In a vacuum gauge, a fine tungsten coil is stretched parallel to the chamber's axis, and this part holds and feeds its far end. The datum is the centre of the header's inner face. The part passes out through a soda-lime glass bead with a 0.7 mm hole, 1.27 mm left of centre, in a header 2 mm thick, and a lead is soldered to it on the air side. The coil's near end is fixed to the side of a wire tip 1.27 mm right of centre and 1.5 mm in; its far end must be welded in line with that, 13 mm in. The chamber is 5.5 mm across, and a baffle blocks it from 16 mm in. The coil pulls with under 1 mN and carries 25 mA at most. Bakeout is at 80 °C. 20,000 a year are needed.

A single wire can do the whole job: pass through the glass, run past the coil and turn back to meet it. That leaves no joint in the vacuum except the coil's weld. Grade 430 is chosen, in its titanium-stabilised sealing grade, because it shrinks much as soda-lime glass does, so the seal stays sound as it cools. Plain 430 won't do: it partly changes its structure at sealing heat, and can then crack the glass or leak.

The 0.7 mm wire fills the bead's hole. It runs straight for 19 mm, then turns back through a half circle of 1.27 mm radius, which brings its end exactly in line with the coil's other fixing. The inside of the bend has a radius of 0.92 mm, more than the wire's thickness, so it bends without cracking.

A 1 mm straight end after the bend gives the spot weld a flat run. The bend stops 0.38 mm short of the baffle, and the wire clears the chamber wall by 1.1 mm on both sides. Outside, 3 mm stands clear of the header for the soldered lead. This end must be gilt, as solder with a mild flux hardly wets bare 430.

CAD program (OpenSCAD, mm):

```openscad
// Long support. The origin is on the wire's axis where the bend starts, 14 mm in from
// the header's inner face and 1.27 mm left of its centre; y runs toward the air side.

$fn = 96;

PITCH = 2.54;
WIRE_D = 0.7;
LOOP_Y = 15;  // start of the bend; this and PIN_END count from a plane 29 mm in from the header's inner face
LOOP_LEG = 1;
PIN_END = 34;

eps = 0.01;

// Straight wire along y from the bend at y = 0, running slightly into it
module leg(length) {
    translate([0, -eps, 0])
        rotate([-90, 0, 0])
            cylinder(d = WIRE_D, h = length + eps);
}

// Half-turn of wire below y = 0, from x = 0 to x = PITCH
module bend() {
    translate([PITCH / 2, 0, 0])
        rotate([0, 0, 180])
            rotate_extrude(angle = 180)
                translate([PITCH / 2, 0])
                    circle(d = WIRE_D);
}

module support() {
    union() {
        leg(PIN_END - LOOP_Y);
        bend();
        translate([PITCH, 0, 0])
            leg(LOOP_LEG);
    }
}

support();
```
